- Slides in a gripper's aluminium head and carries one finger. Datum: the guide groove's middle on the gripper's centreline; x outwards, y ahead.
- Guide, before coating, bearing out to x 10.75: grooves 1.5 wide and 11.8 across at y 0; 9.4 wide ahead; 7.2 wide behind, to y -4.4. Play after coating: 0.010 to 0.020 mm.
- Lever: 2.6 mm round tip, 3.7 thick, at x 6.175 open, y -3.65 to -3.87; it moves the jaw 2.15 mm inwards.
- On the centreline: a 1.5 mm pin in one groove, and a rod screw that draws back 3.44 mm as the jaws close. Open, its 4.2 mm flange reaches ahead to y -2.77 and its 3 mm head to y -1.67.
- Finger: seat at y 2.9, socket 5.2 x 7 x 4.7 deep, its outer wall at x 12.3 when open, M2.5 screw along x, 2 mm ahead of the seat.
- M1.6 switch-target screws enter the outer end at y -2.5, z ±1.75, each through a 2.8 mm rubber spacer.
- Load 12.1 mm ahead: 30 N along x or 1 N m sideways.
- 2,000 yearly, greased.

The tipping load wears narrow rails, so the running faces must be hard while the finger's thread stays tough. I mill the jaw from 16MnCr5, case-harden all but the tang and the M1.6 threads, and grind it to its own coated head. Separate tolerances would not hold 0.010 to 0.020 mm of play.

The jaw is 9.3 mm long. Closed, its inner end stops 0.1 mm short of the centre pin. Rails 11.6 mm over both overlap the front lips by 1.1 mm. Open, with 7.35 mm engaged, 30 N gives a peak of about 24 MPa. Run-ins of 0.4 mm at 15 degrees keep the rail ends from digging into the coating.

A 2.63 mm slot across the back takes the lever, with chamfered mouth edges for its waist. The inner rear edge is bevelled 0.8 mm for the rod screw's head.

The tang is 5 x 6.96 x 4.5 mm and threaded right through. One target screw's spacer sits in a recess 1.4 mm deep.

The part in FreeCAD (millimetres):

```python
"""Base jaw. The origin is its outer end at the finger's seat, which is x 12.3 (open), y 2.9 in the brief;
x points outwards, but y points back, away from the finger. GUIDE_FLOOR, GROOVE_Y, SEAT_Y and SWITCH_Y
count from the head's rear face, PIVOT_X and JAW_X from the gripper's centreline."""

import FreeCAD as App
import Part
from FreeCAD import Vector
from math import radians, tan

LEAD_IN = 0.3
STROKE = 2  # of each jaw, where its finger grips and under load
OVERTRAVEL = 0.15  # takes up the play of levers and guides
TRAVEL = STROKE + OVERTRAVEL
RUNNING_PLAY = 0.03
SLIP_PLAY = 0.04  # of the tang in the finger's socket
HEAD_COAT = 0.025  # hard anodising, which narrows the head's ways by so much
MATCHED_PLAY = 0.015
GUIDE_PLAY = HEAD_COAT + MATCHED_PLAY
GUIDE_W, GUIDE_FLOOR = 9.4, -6.3
KEEL_WAY_W = 7.2  # the guide's narrow part behind the grooves
GROOVE_Y, GROOVE_W, GROOVE_SPAN = -10.7, 1.5, 11.8
PIVOT_X = 5.1
SENSOR_Z = 1.75
JAW_TIP_R = 1.3
JAW_SLOT_W = 2 * JAW_TIP_R + RUNNING_PLAY
JAW_X, SEAT_Y = 12.3, -13.6
JAW_L = 9.3
JAW_W, JAW_H = GUIDE_W - 0.3, GUIDE_FLOOR - SEAT_Y - 0.1
KEEL_W = KEEL_WAY_W - GUIDE_PLAY
JAW_RELIEF = 0.8  # clears the rod screw
RAIL_Y, RAIL_W, RAIL_SPAN = GROOVE_Y - SEAT_Y, GROOVE_W - GUIDE_PLAY, GROOVE_SPAN - 0.2
RUN_IN_L, RUN_IN_ANGLE = 0.4, 15  # at both ends of each rail's flanks, so that no edge bears on the guide
JAW_SLOT_X, JAW_SLOT_DEPTH = PIVOT_X + TRAVEL / 2 - JAW_X, 3
JAW_SLOT_MOUTH = 0.25  # chamfers that clear the lever's waist
TANG_L, TANG_W, TANG_H, TANG_R = 5, 7, 4.5, 1.6
FINGER_SCREW_Y = -2
FINGER_THREAD_D, FINGER_THREAD_L = 2.5, TANG_L
SWITCH_Y = -8.2
SWITCH_THREAD_D, SWITCH_THREAD_L = 1.6, 5.6  # through into the lever's slot
RECESS_DEPTH, RECESS_R = 1.4, 1.6  # in the keel's end at z below 0, under one target screw's spacer
SWITCH_RELIEF = 0.4


def prism(points, width):
    """An x-y outline, extruded to a width centred on z = 0."""
    corners = [Vector(x, y, -width / 2) for x, y in points]
    return Part.Face(Part.makePolygon(corners + corners[:1])).extrude(Vector(0, 0, width))


def round_edges(box, axis, radius):
    """Rounds a box's four edges along an axis."""
    edges = [e for e in box.Edges if abs((e.Vertexes[1].Point - e.Vertexes[0].Point).dot(axis)) > 0.01]
    return box.makeFillet(radius, edges)


def drill(d, depth, y, z):
    """A blind hole from the jaw's outer end."""
    return Part.makeCylinder(d / 2, depth, Vector(0, y, z), Vector(-1, 0, 0))


def jaw_plan(width, lead_in=LEAD_IN):
    """The keel or the rails as seen from the finger, with a lead-in at each corner, over the jaw's height."""
    w = width / 2
    points = [(0, w - lead_in), (-lead_in, w), (lead_in - JAW_L, w), (-JAW_L, w - lead_in),
              (-JAW_L, lead_in - w), (lead_in - JAW_L, -w), (-lead_in, -w), (0, lead_in - w)]
    corners = [Vector(x, 0, z) for x, z in points]
    return Part.Face(Part.makePolygon(corners + corners[:1])).extrude(Vector(0, JAW_H, 0))


rail_front, rail_back, drop = RAIL_Y - RAIL_W / 2, RAIL_Y + RAIL_W / 2, RUN_IN_L * tan(radians(RUN_IN_ANGLE))
rails = prism([(0, rail_back - drop), (-RUN_IN_L, rail_back), (RUN_IN_L - JAW_L, rail_back), (-JAW_L, rail_back - drop),
               (-JAW_L, rail_front + drop), (RUN_IN_L - JAW_L, rail_front), (-RUN_IN_L, rail_front), (0, rail_front + drop)],
              2 * RAIL_SPAN)
rails = rails.common(jaw_plan(RAIL_SPAN))
keel = jaw_plan(KEEL_W)
body = Part.makeBox(JAW_L, RAIL_Y, JAW_W, Vector(-JAW_L, 0, -JAW_W / 2))
relief = prism([(-JAW_L + JAW_RELIEF, JAW_H), (-JAW_L, JAW_H + JAW_RELIEF),
                (-JAW_L - JAW_RELIEF, JAW_H), (-JAW_L, JAW_H - JAW_RELIEF)], 2 * KEEL_W)

tang_w = TANG_W - SLIP_PLAY
tang = Part.makeBox(TANG_L, TANG_H, tang_w, Vector(-TANG_L, -TANG_H, -tang_w / 2))
tang = round_edges(tang, Vector(0, 1, 0), TANG_R)
tang = tang.makeChamfer(LEAD_IN, [e for e in tang.Edges if e.CenterOfMass.y < -TANG_H + 0.01])

slot_left, slot_right = JAW_SLOT_X - JAW_SLOT_W / 2, JAW_SLOT_X + JAW_SLOT_W / 2
slot = prism([(slot_left, JAW_H - JAW_SLOT_DEPTH), (slot_right, JAW_H - JAW_SLOT_DEPTH),
              (slot_right, JAW_H - JAW_SLOT_MOUTH), (slot_right + JAW_SLOT_MOUTH, JAW_H),
              (slot_left - JAW_SLOT_MOUTH, JAW_H), (slot_left, JAW_H - JAW_SLOT_MOUTH)], RAIL_SPAN)

switch_relief = Part.makeBox(RECESS_DEPTH, 2 * SWITCH_RELIEF, RAIL_SPAN,
                             Vector(-RECESS_DEPTH, JAW_H - SWITCH_RELIEF, -RAIL_SPAN / 2))
recess = Part.makeBox(RECESS_DEPTH, JAW_H, KEEL_W, Vector(-RECESS_DEPTH, rail_back, -KEEL_W))
recess = round_edges(recess, Vector(1, 0, 0), RECESS_R)

holes = [drill(FINGER_THREAD_D, FINGER_THREAD_L, FINGER_SCREW_Y, 0)]
holes += [drill(SWITCH_THREAD_D, SWITCH_THREAD_L, SWITCH_Y - SEAT_Y, z) for z in (SENSOR_Z, -SENSOR_Z)]

jaw = body.multiFuse([keel, rails, tang]).removeSplitter()
for tool in [relief, slot, switch_relief, recess] + holes:
    jaw = jaw.cut(tool)

result = jaw.removeSplitter()
Part.show(result)
```
